When a valve's dust cap is unscrewed, its chain mustn't wind up. Design the small link between cap and chain.

Datum: the cap's axis, at the top of its 6 mm boss. A rivet stands there with a plain neck, 3.4 mm across and 1.1 mm long, under a 5.5 mm head. The part must turn freely on that neck. The cap's top lies 1 mm below the datum; it is 19 mm across, with a 1.5 mm chamfer. The chain's end link is 0.7 mm wire, 2.4 mm wide inside, and has to hang past the cap's edge without jamming.

Allow a 50 N tug upwards on the chain. It works in oily, damp air, and we need 2,000 a year.

A flat lug is enough: a washer drawn out to an eye. I laser cut it from 0.8 mm stainless spring strip, since 2,000 a year doesn't pay for a blanking die, then tumble off the burrs and blacken it.

The 0.8 mm thickness leaves 0.3 mm of play on the neck, and the 4.2 mm hole is 0.8 mm larger than it, so a little dirt won't lock the joint. The 5.5 mm head still covers the hole.

The eye's centre is 9.5 mm out, right over the cap's edge. The eye is 4.2 mm wide, so its outer half is free for the link to drop through. The web round it is 1 mm, wider than the strip is thick, which cuts cleanly.

A 50 N tug at the eye's outer rim, 8.9 mm beyond the head's edge, bends the lug most beside the rivet's hole. About 310 Nmm on 3.6 mm of width gives about 800 MPa, so the strip has to be full hard, which yields at about 965 MPa.

The model, in FreeCAD:

```python
"""Swivel tab."""

import FreeCAD as App
import Part
from FreeCAD import Vector
from math import sqrt

LUG_T, EYE_WEB = 0.8, 1
TAB_REACH = 9.5
TAB_EYE = 4.2
TAB_R = 3.7
TAB_HOLE = 4.2


def lug(radius, hole, reach, eye):
    """The outline of a washer that is drawn out to an eye along x."""
    tip = eye / 2 + EYE_WEB
    lean = (radius - tip) / reach
    flank = sqrt(1 - lean ** 2)
    p1 = Vector(radius * lean, -radius * flank, 0)
    p2 = Vector(reach + tip * lean, -tip * flank, 0)
    p3 = Vector(reach + tip * lean, tip * flank, 0)
    p4 = Vector(radius * lean, radius * flank, 0)
    outline = Part.Wire([
        Part.LineSegment(p1, p2).toShape(),
        Part.Arc(p2, Vector(reach + tip, 0, 0), p3).toShape(),
        Part.LineSegment(p3, p4).toShape(),
        Part.Arc(p4, Vector(-radius, 0, 0), p1).toShape(),
    ])
    bore = Part.Wire(Part.makeCircle(hole / 2))
    eyelet = Part.Wire(Part.makeCircle(eye / 2, Vector(reach, 0, 0)))
    return Part.makeFace([outline, bore, eyelet], "Part::FaceMakerBullseye")


tab = lug(TAB_R, TAB_HOLE, TAB_REACH, TAB_EYE).extrude(Vector(0, 0, LUG_T))

result = tab
Part.show(result)
```
